Needed: the upper half of the clamp that holds four quadcopter arms at the craft's centre, 150 a year.

- The arms are 13 mm wide and lie on the diagonals under this plate. A floor plate lies beneath them.
- M3 screws come up from below on each diagonal at radii 11.5, 21.6 and 32 from the centre.
- The screws at 11.5 and 21.6 must find fixed threads here, because circuit boards above block a spanner. At 32 a loose nut can be reached.
- The screws at 21.6 run on upward and carry the boards on a 30.5 mm square.
- Room above the arms for plate and fixed threads together: 4 mm.
- Each motor pulls up with 14 N at radius 120, so its arm levers against this plate.
- Keep it light.

The levering arm decides the material. If the arm pivots at radius 11.5 and bears on the plate's tip at 40, the force there is 14 x 108.5 / 28.5 = 53 N. At the outer screw hole that gives 53 x 8 / (9.8 x 2² / 6) = 65 MPa in a 2 mm plate. Aluminium 7075-T6 yields near 500 MPa; a plastic laminate would have little left for a crash.

The outline is a cross with 13 mm lobes that match the arms and run past their outer screws. Eight 4.2 mm holes take hardened knurled press nuts, 1.5 mm high, so plate and nuts use 3.5 of the 4 mm. Common soft ones won't do: 7075-T6 has about 150 HB, and their teeth would smear instead of cutting in. The outer four holes are 3.2 mm clearance.

Four triangular windows between the lobes save about 1.5 g. The plate is routed from sheet.

The part in OpenSCAD (millimetres):

```openscad
// Clamp plate.

$fn = 96;

CLAMP_T = 2;
M3_CLEAR = 3.2;
PRESS_NUT_HOLE = 4.2;
ARMS = [45, 135, 225, 315];  // rear left, rear right, front right, front left
STACK = 30.5;  // standard flight stack pattern
STACK_R = STACK / sqrt(2);
ARM_SCREW_R = 32;
ROOT_SCREW_R = 11.5;
WAIST = 20;
LOBE = 30;
ROOT_W = 13;
LOBE_START = WAIST - ROOT_W / sqrt(2);
LOBE_CORNER = LOBE - ROOT_W / sqrt(2);
CROSS = [[WAIST, LOBE_START], [LOBE, LOBE_CORNER], [LOBE, LOBE], [LOBE_CORNER, LOBE], [LOBE_START, WAIST]];
WAIST_FILLET = 8;
LOBE_FILLET = 5;
CENTRE_HOLE = 8;
CLAMP_WINDOW = [[7, 0], [15.5, -8.5], [15.5, 8.5]];  // four, between the lobes
WINDOW_FILLET = 1.5;
eps = 0.01;

function turned(corners, angle) =
    [for (p = corners) [p.x * cos(angle) - p.y * sin(angle), p.x * sin(angle) + p.y * cos(angle)]];

module round_outer(r) {
    offset(r = r) offset(delta = -r) children();
}

module round_inner(r) {
    offset(r = -r) offset(delta = r) children();
}

module outline() {
    round_outer(LOBE_FILLET)
        round_inner(WAIST_FILLET)
            polygon([for (angle = [0, 90, 180, 270]) each turned(CROSS, angle)]);
}

module on_arms(radius) {
    for (angle = ARMS)
        rotate([0, 0, angle]) translate([radius, 0, 0]) children();
}

module hole(d) {
    translate([0, 0, -eps]) cylinder(d = d, h = CLAMP_T + 2 * eps);
}

module window() {
    translate([0, 0, -eps])
        linear_extrude(height = CLAMP_T + 2 * eps)
            round_outer(WINDOW_FILLET) polygon(CLAMP_WINDOW);
}

difference() {
    linear_extrude(height = CLAMP_T) outline();

    on_arms(ARM_SCREW_R) hole(M3_CLEAR);
    on_arms(ROOT_SCREW_R) hole(PRESS_NUT_HOLE);
    on_arms(STACK_R) hole(PRESS_NUT_HOLE);
    hole(CENTRE_HOLE);

    for (angle = [0, 90, 180, 270])
        rotate([0, 0, angle]) window();
}
```
